Design the skeleton of a removable dark front for aviator spectacles, holding two dark lenses and two magnets.

Datum: middle of the front, hinge level. The frame's rims are teardrops, 55 × 47.7 mm seen from the front, 6.7 to 61.7 mm out each side and from 16.6 mm up to 31.2 mm down, with fronts on a 131 mm radius centred 29 mm out, at hinge level. The landing flats start 61.8 mm out, lean back 7°, and are 6.4 mm long and 3 mm high. There your back face lies on a 131.7 mm radius, which the lenses' backs share.

Each lens has a lip that covers 0.4 mm of your inner edge, with 0.6 mm of depth behind it for your part and the glue. The magnets, 4 × 2 × 1 mm, sit 3.2 mm along the flats, backs flush. Each pulls about 1.2 N; users may pull at the middle, or lift one end with a fingernail. Mass limit 2 g; 60,000 a year.

One stamped sheet replaces a set of joined wires. At 0.5 mm it leaves 0.1 mm for glue under the lens lips, and it weighs about 1.6 g.

Pulling at the middle puts 1.2 N × 65 mm = 78 N·mm into the two cross bars, 1.9 and 0.8 mm high. The lower bar is free over 14 mm and the upper one over 60 mm, so the lower takes about 71 N·mm. On 1.9 × 0.5² / 6 = 0.079 mm³ that is about 900 MPa, so the steel must be hard. Yet the dome strains the sheet by only 0.19%, and hard strip would spring back flat. I use 420 stainless: blanked and pressed soft, then hardened while clamped on its curve.

The rims are 0.9 mm wide and follow the frame's outline to within 0.3 mm. Flat tabs, 3.7 mm high, stand 0.35 mm past the landing flats above and below, which gives a fingernail its hold. Each has a window with 0.12 mm of glue round the magnet. No web is under 0.6 mm, so the sheet punches cleanly.

CAD program (CadQuery, mm):

```python
"""Carrier. One sheet; the brow bar runs straight from the crest of one dome to the other."""

import math

import cadquery as cq

BASE_R, POLE_X = 130, 29  # rims, lenses and clip lie on a base 4 sphere, which comes furthest forward before the pupil
RIM_X, RIM_FLAT = 62, 3  # outer side of the rim, and its straight beside the landing flat
RIM_ARCS = [(13, 75), (72, 28), (14, 100), (49, 41)]  # (radius, sweep), over the top and down the nose
RIM_CLOSE = (106, 10)  # sweeps of the two arcs that close the loop
BROW_HALF = 35
GLUE = 0.12
END_FRONT = 1.7
END_ANGLE = 7
MAGNET, MAGNET_R = (4, 1, 2), 0.3  # long, thick, high; alike in frame and clip, so that they centre each other
MAGNET_X = 3.2
CLIP_SHEET, CLIP_RIM, CLIP_OUT = 0.5, 0.9, -0.2
CLIP_BRIDGE, CLIP_BRIDGE_Z, CLIP_BRIDGE_R = 1.9, 4.3, 1.2
CLIP_BROW, CLIP_BROW_GAP, CLIP_BROW_FOOT, CLIP_BROW_R = 0.8, 0.65, 30, 0.3
TAB_OUT, TAB_HIGH, TAB_R = 6, 3.7, 0.6
CLIP_R = BASE_R + END_FRONT  # the back of the carrier and its lenses
DEPTH = BASE_R / 5  # of the flat outlines, half of it before the base sphere's foremost point and half behind


def at(place, *point):
    return cq.Vector(*(place * cq.Location(cq.Vector(*point))).toTuple()[0])


def chord(turn, sweep):
    """From end to end of an arc of radius 1 that starts at the angle turn."""
    a, b = math.radians(turn), math.radians(turn + sweep)
    return cq.Vector(math.cos(b) - math.cos(a), math.sin(b) - math.sin(a))


def rim_arcs():
    """The arcs of the rim's outer face, from the top of its straight round to the bottom."""
    rest, turn = cq.Vector(0, -RIM_FLAT), 0
    for radius, sweep in RIM_ARCS:
        rest = rest - chord(turn, sweep) * radius
        turn += sweep
    a, b = chord(turn, RIM_CLOSE[0]), chord(turn + RIM_CLOSE[0], RIM_CLOSE[1])
    return [*RIM_ARCS, *zip((rest.cross(b).z / a.cross(b).z, a.cross(rest).z / a.cross(b).z), RIM_CLOSE)]


def eye(grow=0):
    """The teardrop in the flat, grown outward from the rim's outer face."""
    end, turn = cq.Vector(RIM_X + grow, RIM_FLAT / 2), 0
    loop = cq.Workplane("XZ", origin=(0, DEPTH / 2, 0)).moveTo(end.x, -RIM_FLAT / 2).lineTo(end.x, end.y)
    for radius, sweep in rim_arcs():
        middle = end + chord(turn, sweep / 2) * (radius + grow)
        end = end + chord(turn, sweep) * (radius + grow)
        loop = loop.threePointArc(middle, end)
        turn += sweep
    return loop.close()


def on_ball(x, radius):
    """The front of a sphere round the base curve's centre, level with the hinges."""
    return cq.Vector(x, BASE_R - (radius**2 - (x - POLE_X) ** 2) ** 0.5, 0)


CLIP_BOX = eye(CLIP_OUT).val().BoundingBox()
SEAT_X = CLIP_BOX.xmax
SEAT = cq.Location(on_ball(SEAT_X, CLIP_R), cq.Vector(0, 0, 1), END_ANGLE)  # the front of the end piece, where the clip's tab lands
BROW = CLIP_BOX.zmax + CLIP_BROW_GAP


def carrier_outline():
    """One half: rim, tab, bridge and the outer end of the brow bar."""
    nose = CLIP_BOX.xmin
    magnet = (
        cq.Workplane("XY")
        .box(MAGNET[0] + 2 * GLUE, DEPTH, MAGNET[2] + 2 * GLUE)
        .edges("|Y")
        .fillet(MAGNET_R + GLUE)
        .translate((at(SEAT, MAGNET_X, -CLIP_SHEET / 2, 0).x, 0, 0))
    )
    return (
        eye(CLIP_OUT)
        .extrude(DEPTH)
        # tab
        .moveTo(SEAT_X, 0)
        .rect(2 * TAB_OUT, TAB_HIGH)
        .extrude(DEPTH)
        .edges("|Y")
        .filter(lambda e: abs(abs(e.Center().z) - TAB_HIGH / 2) < 1e-4)
        .fillet(TAB_R)
        # bridge
        .moveTo(POLE_X / 2, CLIP_BRIDGE_Z)
        .rect(POLE_X, CLIP_BRIDGE)
        .extrude(DEPTH)
        .edges("|Y")
        .filter(
            lambda e: nose < e.Center().x < POLE_X
            and abs(abs(e.Center().z - CLIP_BRIDGE_Z) - CLIP_BRIDGE / 2) < 1e-4
        )
        .fillet(CLIP_BRIDGE_R)
        # brow bar and its foot
        .polyline(
            [
                (POLE_X, BROW),
                (CLIP_BROW_FOOT, BROW),
                (CLIP_BROW_FOOT, BROW - 2),
                (BROW_HALF, BROW - 2),
                (BROW_HALF, BROW + CLIP_BROW),
                (POLE_X, BROW + CLIP_BROW),
            ]
        )
        .close()
        .extrude(DEPTH)
        .edges("|Y")
        .filter(lambda e: e.Center().x > CLIP_BROW_FOOT - 0.5 and e.Center().z > BROW - 1)
        .fillet(CLIP_BROW_R)
        .cut(eye(CLIP_OUT - CLIP_RIM).extrude(DEPTH))
        .cut(magnet)
    )


def carrier_form(out):
    """What lies behind the pressed sheet, so far before its back: straight from the middle to the nose, domed round the lens, and flat at the tab."""
    radius = CLIP_R + out
    start, root, tip = on_ball(CLIP_BOX.xmin, radius), on_ball(SEAT_X, radius), at(SEAT, 2 * TAB_OUT, -out, 0)
    axis = (0, BASE_R, 0), (1, BASE_R, 0)
    return (
        cq.Workplane("XY")
        .moveTo(start.x, start.y)
        .threePointArc(on_ball(POLE_X, radius), root)
        .lineTo(tip.x, tip.y)
        .lineTo(tip.x, BASE_R)
        .lineTo(0, BASE_R)
        .lineTo(0, start.y)
        .close()
        .revolve(60, *axis)
        .rotate(*axis, -30)
    )


half = carrier_outline().intersect(carrier_form(CLIP_SHEET)).cut(carrier_form(0))
bar_end = half.faces("|X").faces(cq.selectors.NearestToPointSelector((POLE_X, 0, BROW))).val()
bar = cq.Solid.extrudeLinear(bar_end, cq.Vector(-POLE_X, 0, 0))
half = half.union(cq.Workplane(obj=bar))

result = half.union(half.mirror("YZ"))
```
